A motor with an M4 × 0.7 screw raises and lowers a bridge that carries a mop. Your nut links them: it must lift the bridge firmly, but press it down only through a spring, so that the bridge can rise by 6 mm on the nut and then stops.

Heights are from the bridge's underside. The bridge is 3 mm thick. Its hole narrows downward, to 7.9 mm across with two flats 6.5 mm apart at the underside, and a spring pocket sinks to 1.5 mm. The spring is 9.6 mm outside and 8.5 mm inside; it should stand 10.2 mm long at rest. An E-clip for a 6 mm groove, 0.7 mm thick, lies under the bridge. There is room up to 13.5 mm above and 3.2 mm below.

Load 30 N, peak 70 N, at 860 rpm, with little grease. Our moulds can't unscrew threads. 200,000 a year.

The nut runs on a steel screw with little grease, which suits acetal. It is moulded with a plain bore and then tapped M4, as the tool can't unscrew.

From top to bottom:
- A flange of 10.2 mm, its underside at 11.7 mm, keeps the spring at its 10.2 mm.
- A collar of 8.2 mm fits inside the spring and is too wide for the hole. It ends 6 mm above the spring's seat, and so stops the float there.
- The shank, 7.6 mm with flats 6.2 mm apart, slides in the hole and can't turn with the screw.
- A groove just under the bridge takes the clip, which does the lifting.

The thinnest section is at the groove. Even if the full peak passed through it, 70 N over π/4 × (6² − 4²) = 15.7 mm² gives 4.5 MPa. The nut is 15.1 mm long in all, threaded throughout. The mould parts along the axis, so that the groove comes free.

The model, in OpenSCAD:

```openscad
// Lift nut. Its axis is z; the bridge's underside, from which the brief counts heights, lies at z = BRIDGE_Z.
// It lifts the bridge by its clip, and presses it down through the float spring; its collar ends the float.

$fn = 96;
eps = 0.01;

MOP_FLOAT = 3;
BRIDGE_Z = 63.5;
NUT_D = 7.6;
NUT_FLATS = 6.2;
NUT_Z = [BRIDGE_Z - 2.2, 75.2, 76.4];  // its foot, its flange and its top
NUT_SEAT = BRIDGE_Z + 1.5;  // its spring's seat in the bridge
FLOAT_SPRING_D = 9.6;
NUT_GROOVE = [6, 0.75];  // diameter, height

module nut_plan() {
    intersection() {
        circle(d = NUT_D);
        square([20, NUT_FLATS], center = true);
    }
}

module groove() {
    translate([0, 0, BRIDGE_Z - NUT_GROOVE[1]])
        linear_extrude(NUT_GROOVE[1])
            difference() {
                circle(d = 12);
                circle(d = NUT_GROOVE[0]);
            }
}

module lift_nut(bore) {
    foot = NUT_Z[0];
    flange = NUT_Z[1];
    top = NUT_Z[2];
    collar = NUT_SEAT + 2 * MOP_FLOAT;

    difference() {
        union() {
            translate([0, 0, foot])
                linear_extrude(flange - foot + eps)
                    nut_plan();
            translate([0, 0, flange])
                cylinder(d = FLOAT_SPRING_D + 0.6, h = top - flange);
            translate([0, 0, collar])
                cylinder(d = NUT_D + 0.6, h = flange - collar + eps);
        }
        groove();
        translate([0, 0, foot - 1])
            cylinder(d = bore, h = top - foot + 2);
    }
}

lift_nut(4);
```
